Housing of a small air gripper. X runs along the jaw travel, Y through the thickness, and Z up the piston's axis from the bottom face.
- A 20 mm piston works between Z 9 and 32. Its lip seal enters from below.
- Rod cover: 19 mm, against a shoulder at Z 47.5. End cap: 21 mm, on a DIN 472 ring at Z 2.
- Two levers, 6.3 mm wide, turn on 4 x 26 mm pins at X ±13.7, Z 59.5, and meet an 8 mm rod. M2.5 set screws from the top, at (13.7, −9.5) and (−13.7, 9.5), hold the pins.
- The jaw guide sits at Z 64: M3 at X ±18, Y ±9.5; 3 mm dowels at (2.4, 8.6) and (−2.4, −8.6).
- M5 air supply above the piston, throttled to 0.7 mm; M5 exhaust for the space below it. A 3.5 mm ball, pressed in at Z 2.5, shuts the exhaust duct at the bottom.
- Slide-in switches, 4 mm round and size 8 T-slot, adjustable along the piston's travel.
- Customer bolts: M5 along Y at X ±16, Z 48.5; M5 in the bottom at (16, 8) and (−16, −8). Customer dowels: 4 mm, in the −X face at Y ±8, Z 27.
- 8 bar; 2,000 a year.

The switches need slots along the whole piston travel, so the section is the same from end to end and suits an extrusion. I take 6063-T6, sawn, milled, bored, honed and anodised, 40.5 × 26 × 64 mm.

The round slots come closest to the bore, with 1.8 mm of wall. At 8 bar that sees 0.8 × 10 / 1.8 = 4.4 MPa. Each 0.5 mm step that narrows ahead of a seal is a ramp 1.5 mm long, so no lip is pushed against an edge.

A 6.5 mm slot takes the levers and leaves 9.75 mm of metal on each side for their pins. The hole for the rod head is only 9 mm wide, which leaves 2.9 mm round each dowel.

Both ports are on one narrow face. Their spot faces lie 0.1 mm below the extruded step, so the fittings seal on cut metal. The exhaust leaves the cap seat through a 1.6 mm vent and runs up a 3.4 mm duct.

CAD program (CadQuery, mm):

```python
"""Body."""

from math import cos, radians, sin, tan
import cadquery as cq

CORE = {1.6: 1.25, 2.5: 2.05, 3: 2.5, 4: 3.3, 5: 4.2}
DRILL_POINT = 140
LEAD_IN = 0.3
EDGE_BREAK = 0.15
RAMP_L = 1.5
BODY_W, BODY_T, BODY_H = 40.5, 26, 64
BEVEL_W, BEVEL_DEPTH, BEVEL_R, CORNER_R = 1.75, 0.5, 5, 0.4
C_SLOT_X, C_SLOT_D, C_SLOT_MOUTH, C_SLOT_SINK, LIP_R = 8.5, 4.2, 3.2, 2, 0.2  # C-slot for 4 mm round cylinder switches
STEP_W, STEP_DEPTH = 9.2, 1.3
T_NECK_W, T_NECK_DEPTH, T_SLOT_W, T_SLOT_DEPTH = 5.3, 3.4, 6.5, 7  # T-slot for size 8 cylinder switches
BORE_D, BORE_TOP, COVER_SEAT_D, COVER_TOP = 20, 41.5, 19, 47.5  # the bore is honed to H8, Ra 0.4
SEAT_D, SEAT_DEPTH = 21, 8.7  # cap seat and centring recess
RING_GROOVE_D, RING_GROOVE_W, RING_Z = 22, 1.1, 2  # groove to DIN 472 for a 21 mm bore
ROOM_D = 9  # it just passes the rod head, and leaves each dowel a wall of 2.9 all round
RELIEF_D, RELIEF_TOP = 16, 49.5  # over the rod cover, open to the well
SLOT_W, SLOT_FLOOR = 6.5, 51
WELL_L, WELL_FLOOR = 22, 48.5  # the forks dip into it as the jaws close
PIVOT_D, PIVOT_X, PIVOT_Z = 4, 13.7, 59.5
MOUNT_M, MOUNT_X, MOUNT_Z = 5, 16, 48.5
PORT_M, PORT_Y, PORT_Z, SPOT_FACE_D = 5, 7, 40.5, 8  # M5 x 0.8 to ISO 261, for a push-in fitting with a sealing ring
SPOT_FACE_SKIM = 0.1  # measured from the step's extruded floor, so that the sealing ring seats on cut metal all round
PORT_THREAD, PORT_DRILLED = 5, 7.5  # from the spot face
ORIFICE_D, ORIFICE_L = 0.7, 5.5  # from the supply port's floor; it throttles both strokes, so that the jaws land softly on any valve
LOCATOR_D, LOCATOR_Y, LOCATOR_Z = 4, 8, 27
LOCATOR_DEPTH = 4
RECESS_H, RECESS_R = 6.3, 0.2
DUCT_D = 3.4
DUCT_X = -12
PLUG_Z = 2.5
VENT_D, VENT_Z, VENT_RISE, VENT_L = 1.6, 8.5, 45, 4  # from the cap seat up into the duct, clear of both seals' ways; it points out through the bore's mouth
FOOT_Y, FOOT_THREAD, FOOT_DRILLED = 8, 10, 12.5
REAM_STOCK, REAM_RUNOUT = 0.2, 1
SCREW_M = 3
SCREW_X = 18
SCREW_Y = 9.5
SCREW_THREAD = 7
SCREW_DRILLED = 8.5
DOWEL_D = 3
DOWEL_X = 2.4
DOWEL_Y = 8.6
DOWEL_SUNK = 5
SET_SCREW_M = 2.5
PRESS = 0.02
SLIP = 0.02
RING_TOP = RING_Z + RING_GROOVE_W
BORE_WALL = [(RING_GROOVE_D, 0), (SEAT_D, RAMP_L), (SEAT_D, RING_Z), (RING_GROOVE_D, RING_Z), (RING_GROOVE_D, RING_TOP), (SEAT_D, RING_TOP + RAMP_L),
             (SEAT_D, SEAT_DEPTH), (BORE_D, SEAT_DEPTH + RAMP_L), (BORE_D, BORE_TOP), (COVER_SEAT_D, BORE_TOP + RAMP_L), (COVER_SEAT_D, COVER_TOP)]
SPOT_FACE_DEPTH = STEP_DEPTH + SPOT_FACE_SKIM
ORIFICE_AT = (SPOT_FACE_DEPTH + PORT_DRILLED - BODY_W / 2, -PORT_Y, PORT_Z)
DUCT = (DUCT_X, PORT_Y)
TO_DUCT = cq.Vector(*DUCT).normalized()
VENT_AT = TO_DUCT * (SEAT_D / 2) + cq.Vector(0, 0, VENT_Z)
VENT_WAY = TO_DUCT * cos(radians(VENT_RISE)) + cq.Vector(0, 0, sin(radians(VENT_RISE)))
SIDES = (-1, 1)
SCREWS = [(i * SCREW_X, j * SCREW_Y) for i, j in ((-1, -1), (1, -1), (1, 1), (-1, 1))]
DOWELS = [(s * DOWEL_X, s * DOWEL_Y) for s in SIDES]
SET_SCREWS = [(s * PIVOT_X, -s * SCREW_Y) for s in SIDES]
FEET = [(s * MOUNT_X, s * FOOT_Y) for s in SIDES]


def outline(corners):
    """A face through corners (x, y) or (x, y, radius)."""
    points = [c[:2] for c in corners]
    face = cq.Sketch().polygon([*points, points[0]])
    for x, y, radius in (c for c in corners if len(c) == 3):
        face = face.reset().vertices(cq.selectors.NearestToPointSelector((x, y, 0))).fillet(radius)
    return face.reset()


def turned(corners):
    """Revolves the half section (radius, z) about Z."""
    return cq.Workplane("XZ").polyline(corners).close().revolve(360, (0, 0, 0), (0, 1, 0))


def mouths(normal, *points):
    """The places of holes in a face that looks along normal."""
    return [cq.Plane(origin=p, normal=normal) for p in points]


def holes(places, corners):
    """The half section (radius, z) of a hole, turned at each place."""
    tool = turned(corners).val()
    return cq.Workplane(obj=cq.Compound.makeCompound([tool.moved(p.location) for p in places]))


def point(d):
    """The length of the drill's point."""
    return d / 2 / tan(radians(DRILL_POINT / 2))


def drilled(places, d, depth):
    """Blind holes that end in the drill's point."""
    return holes(places, [(0, 0), (d / 2, 0), (d / 2, -depth), (0, -depth - point(d))])


def chamfered(places, d, depth, lead=LEAD_IN):
    """Holes with a lead-in at the mouth."""
    return holes(places, [(0, 0), (d / 2 + lead, 0), (d / 2, -lead), (d / 2, -depth), (0, -depth)])


def stepped(places, d, depth, core, core_depth, lead):
    """Holes with a lead-in at the mouth, over a narrower drilled core."""
    return holes(places, [(0, 0), (d / 2 + lead, 0), (d / 2, -lead), (d / 2, -depth),
                          (core / 2, -depth), (core / 2, -core_depth), (0, -core_depth - point(core))])


def tapped(places, size, thread, depth, lead=EDGE_BREAK):
    return stepped(places, size, thread, CORE[size], depth, lead)


def reamed(places, d, depth, lead=LEAD_IN):
    return stepped(places, d, depth, round(d - REAM_STOCK, 1), depth + REAM_RUNOUT, lead)


def body_section():
    """A quarter of the extrusion's outside: bevelled corners, a stepped T-slot in each narrow face, two C-slots in each broad one."""
    x, y = BODY_W / 2, BODY_T / 2
    undercut = (T_SLOT_W - T_NECK_W) / 2
    quarter = [(x - T_SLOT_DEPTH, T_SLOT_W / 2, CORNER_R), (x - T_NECK_DEPTH - undercut, T_SLOT_W / 2), (x - T_NECK_DEPTH, T_NECK_W / 2),
               (x - STEP_DEPTH, T_NECK_W / 2, CORNER_R), (x - STEP_DEPTH, STEP_W / 2, CORNER_R), (x, STEP_W / 2, CORNER_R),
               (x, y - BEVEL_DEPTH, CORNER_R), (x - BEVEL_W, y, BEVEL_R)]
    section = (
        outline([(0, 0), (x - T_SLOT_DEPTH, 0), *quarter, (0, y)])
        .push([(C_SLOT_X, y - C_SLOT_SINK)])
        .circle(C_SLOT_D / 2, mode="s")
        .reset()
        .push([(C_SLOT_X, y - C_SLOT_SINK + C_SLOT_D / 2)])
        .rect(C_SLOT_MOUTH, C_SLOT_D, mode="s")
    )
    for s in SIDES:
        lip = (C_SLOT_X + s * C_SLOT_MOUTH / 2, y, 0)
        section = section.reset().vertices(cq.selectors.NearestToPointSelector(lip)).fillet(LIP_R)
    return section.reset()


x, y = BODY_W / 2, BODY_T / 2
left, top, bottom = (-1, 0, 0), (0, 0, 1), (0, 0, -1)
body = (
    cq.Workplane("XY")
    .placeSketch(body_section())
    .extrude(BODY_H)
    .mirror("YZ", union=True)
    .mirror("XZ", union=True)
)

# Cap seat, cylinder bore, rod cover seat and ring groove
body = body.cut(turned([(0, 0), *[(d / 2, z) for d, z in BORE_WALL], (0, COVER_TOP)]))

# Relief for the forks, and room for the rod head
body = body.cut(cq.Workplane("XY", origin=(0, 0, COVER_TOP)).circle(RELIEF_D / 2).extrude(RELIEF_TOP - COVER_TOP))
body = body.cut(chamfered(mouths(top, (0, 0, BODY_H)), ROOM_D, BODY_H - RELIEF_TOP))

# Lever slot
body = body.cut(cq.Workplane("XY", origin=(0, 0, SLOT_FLOOR)).rect(BODY_W, SLOT_W).extrude(BODY_H - SLOT_FLOOR))

# Well in the slot's floor
body = body.cut(cq.Workplane("XY", origin=(0, 0, WELL_FLOOR)).slot2D(WELL_L, SLOT_W).extrude(SLOT_FLOOR - WELL_FLOOR))

# Pivot bores and mounting threads, through both broad faces
for face in SIDES:
    body = body.cut(chamfered(mouths((0, face, 0), *[(s * PIVOT_X, face * y, PIVOT_Z) for s in SIDES]), PIVOT_D + SLIP, y, EDGE_BREAK))
    body = body.cut(chamfered(mouths((0, face, 0), *[(s * MOUNT_X, face * y, MOUNT_Z) for s in SIDES]), MOUNT_M, y))

# Two air ports on spot faces: supply in front, exhaust behind
body = body.cut(
    cq.Workplane("YZ", origin=(SPOT_FACE_DEPTH - x, 0, 0))
    .pushPoints([(s * PORT_Y, PORT_Z) for s in SIDES])
    .circle(SPOT_FACE_D / 2)
    .extrude(-SPOT_FACE_DEPTH)
)
ports = mouths(left, *[(SPOT_FACE_DEPTH - x, s * PORT_Y, PORT_Z) for s in SIDES])
body = body.cut(tapped(ports, PORT_M, PORT_THREAD, PORT_DRILLED, LEAD_IN))

# Orifice from the front port to the rod side
body = body.cut(drilled(mouths(left, ORIFICE_AT), ORIFICE_D, ORIFICE_L))

# Duct and vent from the rear port to the spring side
body = body.cut(drilled(mouths(bottom, (*DUCT, 0)), DUCT_D, PORT_Z))
body = body.cut(chamfered(mouths(bottom, (*DUCT, 0)), DUCT_D, PLUG_Z))
body = body.cut(drilled(mouths(VENT_WAY * -1, VENT_AT - VENT_WAY * VENT_D), VENT_D, VENT_D + VENT_L))

# Locating holes for 4 mm dowels, ISO 8734
body = body.cut(reamed(mouths(left, *[(-x, s * LOCATOR_Y, LOCATOR_Z) for s in SIDES]), LOCATOR_D, LOCATOR_DEPTH, EDGE_BREAK))

# Recess through the front land of the far narrow face
body = body.cut(
    cq.Workplane("XZ")
    .center(x, PORT_Z)
    .rect(2 * STEP_DEPTH, RECESS_H)
    .extrude(y)
    .edges("|Y")
    .fillet(RECESS_R)
)

# Rail screws, pivot set screws and rail dowels
body = body.cut(tapped(mouths(top, *[(*p, BODY_H) for p in SCREWS]), SCREW_M, SCREW_THREAD, SCREW_DRILLED))
body = body.cut(chamfered(mouths(top, *[(*p, BODY_H) for p in SET_SCREWS]), SET_SCREW_M, BODY_H - PIVOT_Z, EDGE_BREAK))
body = body.cut(reamed(mouths(top, *[(*p, BODY_H) for p in DOWELS]), DOWEL_D - PRESS, DOWEL_SUNK))

# Mounting threads in the bottom
body = body.cut(tapped(mouths(bottom, *[(*p, 0) for p in FEET]), MOUNT_M, FOOT_THREAD, FOOT_DRILLED, LEAD_IN))

result = body
```
